- One of 18 coils in a wind generator's three-phase alternator, which also brakes the rotor when its leads are shorted.
- Datum: the stator's axis and the end faces of its 30 mm stack.
- 36 lined slots, 10° apart, face 12 poles. Inside its liner and wedge, a slot is 3.2 mm wide at radius 43 and 4.7 near its round bottom, which ends at 54.25. Its mouth is 2.2 wide.
- The coils sit 20° apart, one coil side to a slot, so each crosses both its neighbours outside the stack.
- The rotor is pushed through the 82 mm bore. The housing begins at radius 57, and 15.5 beyond the stack; live parts stay 2 mm from that end wall.
- Six coils in series give 29 V at 139 Hz from 0.435 mWb a pole, with a factor of 0.955 for the magnets' skew.
- 6 A continuous; up to 50 A for about a second when braking.
- 36,000 a year.

The voltage fixes the turns: 29 V / (4.44 × 139 Hz × 0.435 mWb × 0.955) = 113 a phase, so six coils get 19 each.

Each turn is two enamelled copper wires of 0.8 mm, together 1.0 mm², which gives 6 A/mm². Two thin wires bend more easily round the heads than one thick one. The 38 wires put 19 mm² of copper into a 44 mm² slot, 43%, which can still be laid in by hand. While braking, even 50 A for a full second would warm them by only about 16 K (2.2×10⁻⁸ Ω m × (50 A/mm²)² / 3.45 MJ/m³K).

- The coil spans three slots, 30°, which is exactly one pole.
- Half of each head is shifted outward by 3.1 mm and the other half inward. Where two coils cross, their middles are 6.2 mm apart and each is 5.6 mm deep, so they pass each other.
- The heads stand 13.5 mm out, 2 mm from the end wall, and stay outside radius 43, clear of the rotor's way in.

CAD program (build123d, mm):

```python
"""Stator coil. 19 turns of two 0.8 wires over three teeth. Each head passes outside the coil before it, and inside the next."""

import math
from build123d import *

LEAD_IN = 0.5
STACK = 30
SLOTS = 36
TOOTH = 3.8
SLOT_IN = 42
SLOT_OUT = 54.5
HALF_PITCH = math.pi / SLOTS
SLOT_ROUND = (SLOT_OUT * math.sin(HALF_PITCH) - TOOTH / 2) / (1 + math.sin(HALF_PITCH))
LINER_T = 0.25
LINER_CUFF = 2
WEDGE_T = 1
COIL_SPAN = 3 * 360 / SLOTS
COIL_R = 49.2
COIL_HEAD = [
    (0, 0, 2.2, 0, 10.6, 4.4), (0.3, 1.7, 4.3, 8, 8.4, 5.7), (1.7, 3.1, 7, 33, 5.9, 6.8), (5.5, 3.1, 9.5, 68, 5.6, 6.6),
    (10, 2.5, 10.2, 86, 5.6, 6.6), (COIL_SPAN / 2, 0, 10.2, 90, 6, 6.6),
]


def slot_outline(inner, inset=0):
    """A slot with a round bottom between parallel teeth, from the radius inner outward."""
    radius = SLOT_ROUND - inset
    near = inner * math.tan(HALF_PITCH) - (TOOTH / 2 + inset) / math.cos(HALF_PITCH)
    outer, far = SLOT_OUT - SLOT_ROUND - radius * math.sin(HALF_PITCH), radius * math.cos(HALF_PITCH)
    with BuildSketch() as sketch:
        with BuildLine():
            Polyline((outer, far), (inner, near), (inner, -near), (outer, -far))
            ThreePointArc((outer, -far), (SLOT_OUT - inset, 0), (outer, far))
        make_face()
    return sketch.sketch


def head_section(side, angle, shift, height, tilt, depth, width):
    place = Rot(0, 0, side * (angle - COIL_SPAN / 2)) * Pos(COIL_R + side * shift, 0, STACK + height)
    with BuildSketch(place * Rot(side * (90 - tilt) - 90, 0, 0)) as sketch:
        RectangleRounded(depth, width, 0.45 * min(depth, width))
    return sketch.sketch


side = slot_outline(SLOT_IN + WEDGE_T, LINER_T)
with BuildPart() as part:
    loft([head_section(1, *row) for row in COIL_HEAD] + [head_section(-1, *row) for row in COIL_HEAD[-2::-1]])
    mirror(about=Plane.XY.offset(STACK / 2))
    with BuildSketch(Plane.XY.offset(STACK / 2)):
        with PolarLocations(0, 2, -COIL_SPAN / 2, 2 * COIL_SPAN):
            add(side)
    extrude(amount=STACK / 2 + LINER_CUFF + LEAD_IN, both=True)

result = part.part
```
